A toy drone's one-piece upper rotor must rock 14° either way on a 1 × 8 mm steel pin, which is fixed through a 4.9 mm post. This part joins rotor, pin and two control links. From the pin's centre, with x along pin and blades, the rotor's hub offers a face 1.2 mm below and two 1.1 mm pilot holes, 3 mm deep, at (5.3, 3.2) and (−5.3, −3.2) for 1.4 × 5 mm screws. The links' sockets take 2.2 mm balls centred at (4.3, −8.5) and (−4.3, 8.5), on studs that point 62° from x. Expect 0.4 N of lift and, as an upper bound, 7 N along each link, parallel to the post. Make 100,000 a year.

The part is a bearing and a pair of ball studs at once. PA6 slides well on steel, is tough in thin necks and can be moulded complete.

A ring 8.4 mm across and 2.4 mm high surrounds the post. Its opening is 5.2 mm along the pin, which leaves 0.15 mm a side. Across the pin it is 6.3 mm, because at 14° the post needs 2 × (2.45/cos 14° + 1.2 × tan 14°) = 5.6 mm. The pin runs in 1.15 mm holes.

Two arms carry the screws. They are 2.15 mm thick under the heads, which leaves 2.85 mm of screw for the 3 mm pilots. Two more arms end in the balls.

The balls' necks must be thin to let the links swivel, but 1.1 mm would be too thin: 7 N × 1.35 mm / 0.131 mm³ = 72 MPa, more than the 45 MPa or so that moist PA6 stands. Such necks would bear only about 4.4 N, so they are 1.4 mm thick. The worst section is then the stud's 1.7 mm root, at 7 N × 2.5 mm / 0.482 mm³ = 36 MPa, and the links can still swivel by 20°. As 7 N is an upper bound I go no thicker, and test the necks before the mould is cut. The mould parts through the balls, and two slides core the pin's holes.

CAD program (CadQuery, mm):

```python
"""Yoke."""

import math
import cadquery as cq

FLYBAR_LEAD = 28  # BALL_AT's axes lie this many degrees clockwise of x and y
SCREW_CLEAR = 1.7
SCREW_BOSS = 3.0
PIN_D = 1.0
PIN_LENGTH = 8
PIN_PLAY = 0.15
YOKE_SCREW = (5.3, 3.2)
YOKE_R, YOKE_HALF = 4.2, 1.2
MAST_D = 4.9
BALL_D = 2.2
BALL_NECK = 1.4  # bears the 7 N along a link, and still lets it swivel by 20 degrees
BALL_AT = (7.8, -5.5)


def polar(r, angle):
    return r * math.cos(math.radians(angle)), r * math.sin(math.radians(angle))


def turned(point, angle):
    c, s = polar(1, angle)
    return point[0] * c - point[1] * s, point[0] * s + point[1] * c


def yoke_screws():
    return [YOKE_SCREW, turned(YOKE_SCREW, 180)]


def ball_stud(centre, toward, length):
    """A ball on a neck that widens toward its root."""
    plane = cq.Plane(origin=(*centre, 0), xDir=(0, 0, 1), normal=(*polar(1, toward + 90), 0))
    neck = BALL_NECK / 2
    under = math.sqrt((BALL_D / 2) ** 2 - neck ** 2)
    return (
        cq.Workplane(plane)
        .moveTo(0, -BALL_D / 2)
        .threePointArc((BALL_D / 2, 0), (neck, under))
        .lineTo(neck, under + 0.4)
        .lineTo(0.85, length - 0.8)
        .lineTo(0.85, length)
        .lineTo(0, length)
        .close()
        .revolve(360, (0, 0, 0), (0, 1, 0))
    )


def make_yoke():
    """Rocks on the pitch pin and carries the upper rotor; x runs along the blades."""
    ball, toward = turned(BALL_AT, -FLYBAR_LEAD), 90 - FLYBAR_LEAD
    reach = polar(3.3, toward)
    root = (ball[0] + reach[0], ball[1] + reach[1])

    yoke = cq.Workplane("XY").circle(YOKE_R).extrude(YOKE_HALF, both=True)
    for end, width in ((YOKE_SCREW, SCREW_BOSS + 0.4), (root, 2.1)):
        middle = (end[0] * 0.7, end[1] * 0.7)
        arms = (
            cq.Workplane("XY", origin=(0, 0, -YOKE_HALF))
            .pushPoints([middle, turned(middle, 180)])
            .slot2D(0.6 * math.hypot(*end) + width, width, math.degrees(math.atan2(end[1], end[0])))
            .extrude(YOKE_HALF + 0.95)
        )
        yoke = yoke.union(arms)

    stud = ball_stud(ball, toward, 3.3)
    yoke = yoke.union(stud).union(stud.rotate((0, 0, 0), (0, 0, 1), 180))

    window = cq.Workplane("XY").box(MAST_D + 0.3, MAST_D + 1.4, 4).edges("|Z").fillet(2.2)
    screws = cq.Workplane("XY").pushPoints(yoke_screws()).circle(SCREW_CLEAR / 2).extrude(2, both=True)
    pin = cq.Workplane("YZ").circle((PIN_D + PIN_PLAY) / 2).extrude(PIN_LENGTH / 2 + 0.6, both=True)
    return yoke.cut(window).cut(screws).cut(pin)


result = make_yoke()
```
